Two ribs stiffen a mower deck of 3 mm sheet from below. Heights count down from the sheet's underside, widths from the midline. The side walls' inner faces are 460 mm out at the top and lean outward by 0.41 mm per mm. Lift lugs hold the deck 440 mm out, and each rib carries 660 N at the middle, doubled over bumps. A belt cover between the ribs is 216 mm wide and 63 mm deep, and the ribs should close its ends. Blade bolts sweep a ring of 331 to 359 mm radius, their tops 52 mm down; the ring's centre is 274 mm from one rib and 220 mm from the other. Wet grass is thrown at them. The need is 600 a year.

Bending is greatest at the middle, and so is the room. The rib is 63 mm deep out to 112 mm from the midline, where it also closes the belt cover's end. Further out, the blade bolts come within reach from about 183 mm. A rib 63 mm deep all along would be struck, so it rises to 40 mm at 185 mm, which clears the bolts by about 11 mm, and to 20 mm at the side walls.

It is 4 mm S235. With 1320 N at the middle the rib alone sees 110 MPa there and about 155 MPa just outside 185 mm; the sheet welded above it lowers both. The change of depth is rounded at 120 mm radius.

The ends follow the walls' lean, so the rib is welded to walls and top alike and leads the load to the lugs. It is a flat laser-cut strip, and the same piece fits both places.

The part in OpenSCAD (millimetres):

```openscad
// Deck rib.

$fn = 360;

EDGE_BREAK = 0.3;  // on cut edges that a hand meets: brushed by hand before welding and coating, where a piece is too long or too thin to tumble
DECK_Z = 205;
DECK_T = 3;
DECK_HALF_W = 462;
DECK_FOOT = [510, 88];
RIB_T = 4;
RIB_DEPTH = 63;
RIB_END = 20;
COVER_HALF = 108;

wall_run = DECK_FOOT[0] - DECK_HALF_W;
wall_drop = DECK_Z - DECK_FOOT[1];

function unit(v) = v / norm(v);
function left(v) = [-v[1], v[0]];

// A counterclockwise polygon of [point, radius] corners, drawn in by inset.
// A radius below zero rounds an inner corner.
function outline(corners, inset = 0) =
    let (n = len(corners))
    [for (i = [0 : n - 1])
        let (
            p = corners[i][0],
            r = corners[i][1],
            u = unit(p - corners[(i + n - 1) % n][0]),
            v = unit(corners[(i + 1) % n][0] - p),
            miter = (left(u) + left(v)) / (1 + u * v),
            start = atan2(u[1], u[0]) + 90,
            turn = atan2(u[0] * v[1] - u[1] * v[0], u * v),
            steps = ceil(abs(turn) * $fn / 360)
        )
        each r == 0
            ? [p + miter * inset]
            : [for (k = [0 : steps])
                let (a = start + turn * k / steps)
                p + miter * r - (r - inset) * [cos(a), sin(a)]]
    ];

// An outline's corners, the same on both sides of x = 0.
function both_sides(half) = concat(
    [for (c = half) [[-c[0][0], c[0][1]], c[1]]],
    [for (i = [len(half) - 1 : -1 : 0]) half[i]]
);

// The point on the inside of the deck's side wall, this far below the underside of its top.
function on_side_wall(deep) = [
    DECK_HALF_W - DECK_T * tan(atan2(wall_drop, wall_run) / 2) + deep * wall_run / wall_drop,
    -deep
];

// A plate with all the edges of its two faces chamfered.
module chamfered_plate(corners, t, c) {
    layers = [[0, c], [c, 0], [t - c, 0], [t, c]];  // height, inset
    n = len(outline(corners));
    polyhedron(
        points = [for (l = layers) for (p = outline(corners, l[1])) [p[0], p[1], l[0]]],
        faces = concat(
            [[for (i = [0 : n - 1]) i]],
            [for (j = [0 : len(layers) - 2]) for (i = [0 : n - 1])
                let (k = (i + 1) % n)
                [j * n + i, (j + 1) * n + i, (j + 1) * n + k, j * n + k]],
            [[for (i = [n - 1 : -1 : 0]) (len(layers) - 1) * n + i]]
        )
    );
}

module deck_rib() {
    chamfered_plate(
        both_sides([
            [on_side_wall(0), DECK_T],
            [on_side_wall(RIB_END), 0],
            [[185, -40], -120],
            [[COVER_HALF + 4, -RIB_DEPTH], 10]
        ]),
        RIB_T,
        EDGE_BREAK
    );
}

deck_rib();
```
